- One of two parallel plates of a swinging gripper jaw that also carries a rope-cutter blade on its back. 120 a year.
- Datum: jaw pivot, jaw 4 degrees from shut; x forward, z up.
- Pivot bush: 16 mm outside.
- Drive pin: moves along z −41.5 from x −28 to x 1.5, swinging the jaw 38 degrees. It carries a block 18 mm long and 17.85 wide, with 4.5 mm corners.
- Half-ring blade: 36 mm outside, 5.5 thick, centred at x 53, z −2.4; welded in.
- Must press a 12.7 mm bar, at x 24, z −41.5, back into its seat.
- Tip about 127 mm forward.
- Two cross spacers join the plates; a 2.66 mm doubler is welded on the tail.
- Per plate: 315 N at the tip in rated grip, 1 kN if one jaw takes the whole pull; up to 3.5 kN at the blade.
- Seawater.

Tip, drive slot and blade all lie in one plane, so the jaw is a flat profile, laser cut from 6.35 mm duplex 2205. The slot is milled after the doubler is welded on, through both at once.

The pin's distance along the slot changes by 8.7 mm over the swing. With an 18 mm block and a little spare at each end, the slot becomes 28 mm long and 18 wide, with 4.5 mm corners to match the block. It leans 20 degrees.

The blade's round seat cuts into the back and leaves 12.5 mm of plate below it. At rated grip that section sees 315 × 70 / (6.35 × 12.5² / 6) = 133 MPa, without the blade's help. With 1 kN at the tip it sees 423 MPa. That is the price of a cutter this close to the pivot. It is twice the 205 MPa yield of 316, which would reach yield even with the blade sharing the load, so a 316 jaw could bend for good when it takes the whole pull. Hence the duplex 2205: its 450 MPa yield carries the 1 kN without the blade's help, with 6% to spare. 2209 filler joins it to the 316 doubler and spacers.

A ramp between catch and notch wedges the bar home. The boss grows to 14 mm radius.

CAD program (CadQuery, mm):

```python
"""Upper jaw plate, drawn flat with the pivot at the origin: x forward, y up (the brief's z), thickness along z."""

import math
import cadquery as cq

JAW_T = 6.35  # duplex 2205: 316 would yield under the blade's seat
X_PIVOT = 102.5
PIVOT_Z = 41.5
RAM_OUT = 3.5
X_PIN_SHUT = 74.5
X_PIN = X_PIN_SHUT + RAM_OUT
SLOT_W, SLOT_R, SLOT_FROM, SLOT_TO, SLOT_LEAN = 18, 4.5, -16.5, 11.5, 20
SLOT_ANGLE = -90 - SLOT_LEAN
JAW_NOSE = [(106.5, -13.5), (118, -20.5), (126.8, -33)]
JAW_THROAT = [(113, -36), (103.5, -29), (89.5, -27.2)]
JAW_CATCH, JAW_NOTCH, JAW_FILLET = (32, -37), (23, -28), 8  # the ramp between them clamps the seated bar before the drive pin reaches its rear end of travel
JAW_SPACERS = [(35.5, -24.5), (89.5, -16.5)]
PLUG_HOLE = 6.1
JAW_BOSS_R, CUTTER_BOSS_R = 10.5, 14
LEVER_ROOT, LEVER_END, LEVER_FRONT, LEVER_BACK, LEVER_R = -7, 20.5, 15.2, [(-41.8, -57), (-43.3, -34)], 11  # wide open, the tail stays behind the seated bar
PIVOT_BUSH_D = 16
BLADE_D = 36
WELD_GAP = 0.05
BLADE_ARM = 53
MOVING_BLADE_AT = -2.6


def polar(radius, angle, centre=(0, 0)):
    return centre[0] + radius * math.cos(math.radians(angle)), centre[1] + radius * math.sin(math.radians(angle))


def tangent(point, centre, radius, side):
    """Where a line from the point touches the circle; side 1 is anticlockwise of the point."""
    toward = math.atan2(point[1] - centre[1], point[0] - centre[0])
    return polar(radius, math.degrees(toward + side * math.acos(radius / math.dist(point, centre))), centre)


def on_slot(down, forward=0):
    """A point of a jaw's tail, measured from the drive pin along the slot, and across it."""
    return polar(forward, SLOT_ANGLE + 90, polar(down, SLOT_ANGLE, (X_PIN - X_PIVOT, -PIVOT_Z)))


MOVING_BLADE = polar(BLADE_ARM, MOVING_BLADE_AT)


def corners(*points):
    return lambda e: any(math.dist((e.Center().x, e.Center().y), p) < 0.01 for p in points)


def jaw_blank():
    root, toe = on_slot(LEVER_ROOT, LEVER_FRONT), on_slot(LEVER_END, LEVER_FRONT)
    boss, crown = tangent(LEVER_BACK[-1], (0, 0), JAW_BOSS_R, -1), tangent(JAW_NOSE[0], (0, 0), JAW_BOSS_R, 1)
    blank = (
        cq.Workplane("XY")
        .moveTo(*crown)
        .lineTo(*JAW_NOSE[0])
        .threePointArc(*JAW_NOSE[1:])
        .lineTo(*JAW_THROAT[0])
        .threePointArc(*JAW_THROAT[1:])
        .polyline([JAW_CATCH, JAW_NOTCH, root, toe, *LEVER_BACK, boss], includeCurrent=True)
        .close()  # this side lies inside the pivot boss
        .extrude(JAW_T)
    )
    blank = blank.edges("|Z").filter(corners(JAW_NOSE[-1])).fillet(1)
    blank = blank.edges("|Z").filter(corners(JAW_NOTCH, root, toe)).fillet(JAW_FILLET)
    blank = blank.edges("|Z").filter(corners(*LEVER_BACK)).fillet(LEVER_R)

    blank = blank.union(cq.Workplane("XY").circle(CUTTER_BOSS_R).extrude(JAW_T))
    blank = (
        blank.edges("|Z")
        .filter(lambda e: abs(math.hypot(e.Center().x, e.Center().y) - CUTTER_BOSS_R) < 0.01)
        .fillet(JAW_FILLET)
    )
    blade_seat = cq.Workplane("XY").center(*MOVING_BLADE).circle(BLADE_D / 2 + WELD_GAP).extrude(JAW_T)
    return blank.cut(blade_seat)


def drive_slot():
    return (
        cq.Workplane("XY")
        .rect(SLOT_TO - SLOT_FROM, SLOT_W)
        .extrude(JAW_T)
        .edges("|Z")
        .fillet(SLOT_R)
        .rotate((0, 0, 0), (0, 0, 1), SLOT_ANGLE)
        .translate((*on_slot((SLOT_FROM + SLOT_TO) / 2), 0))
    )


plate = (
    jaw_blank()
    .cut(drive_slot())
    .faces(">Z")
    .workplane(origin=(0, 0, 0))
    .hole(PIVOT_BUSH_D)
    .pushPoints(JAW_SPACERS)
    .hole(PLUG_HOLE)
)

result = plate
```
